- Upright that carries a chain guard on the side of a machine.
- Datum: the post's foot, 10 mm above the deck.
- A pad, 80 mm wide and 50 mm high, joins it to the machine, centred 30 mm above the foot.
- A cross tie 32 mm high leaves the opposite side, centred at 344 mm. A flat bar lies on the post's top at 368 mm.
- Drive chains run past on the tie's side, 37 mm from the pad's face.
- Load: 500 N, down or sideways, from someone leaning on the outer rail, which is level with the tie and 136 mm out from the post's middle.
- 100 a year, indoors with chain oil about.

Room for the chains decides the section. They pass 37 mm from the pad, so a 40 mm tube would foul them; a 32 mm square tube leaves 5 mm.

A sideways push is the worst case. It bends the post most at the pad's top edge, 289 mm below the tie: 500 N × 289 mm = 145 N m. With a 2 mm wall and rounded corners the section modulus is 2,160 mm³, which gives 67 MPa, low for S235.

Flat sides suit the welds to pad and tie. The tube is sawn square at 368 mm, so the flat bar rests on its end and closes it. No drilling is needed, since the pad takes the screws.

The part in build123d (millimetres):

```python
"""Guard inner post."""

from build123d import *

TUBE = 32
TUBE_WALL = 2
GUARD_Z = (10, 370)
GUARD_FLAT_Z = 378
X, Y, Z = Vector(1, 0, 0), Vector(0, 1, 0), Vector(0, 0, 1)
CUT = Mode.SUBTRACT


def mirrored(half):
    """A whole outline from its right half."""
    return [*half, *((-p[0], *p[1:]) for p in reversed(half))]


def sketch_of(points, plane):
    """A closed outline. (u, v) is a corner, (u, v, r) a rounded one, (u, v, "arc") a point on an arc between its neighbours."""
    with BuildSketch(plane) as sketch:
        with BuildLine():
            for k, p in enumerate(points):
                q, after = points[(k + 1) % len(points)], points[(k + 2) % len(points)]
                if q[-1] == "arc":
                    ThreePointArc(p[:2], q[:2], after[:2])
                elif p[-1] != "arc":
                    Line(p[:2], q[:2])
        make_face()
        for p in points:
            if len(p) == 3 and p[2] != "arc":
                fillet(sketch.vertices().sort_by_distance(p[:2])[0], p[2])
    return sketch.sketch


def across(way, start):
    """The sketch plane square to an axis: (y, z) across X, (x, z) across Y, (x, y) across Z."""
    return Plane.YZ.offset(start) if way == X else Plane.XZ.offset(-start) if way == Y else Plane.XY.offset(start)


def prism(points, way, span, mode=Mode.ADD):
    extrude(sketch_of(points, across(way, span[0])), amount=span[1] - span[0], dir=way, mode=mode)


def box_tube(w, h, wall, way, span):
    for inset, r, mode in ((0, 1.5 * wall, Mode.ADD), (wall, 0.5 * wall, CUT)):
        prism(mirrored([(w / 2 - inset, inset - h / 2, r), (w / 2 - inset, h / 2 - inset, r)]), way, span, mode)


with BuildPart() as post:
    box_tube(TUBE, TUBE, TUBE_WALL, Z, (0, GUARD_FLAT_Z - GUARD_Z[0]))

result = post.part
```
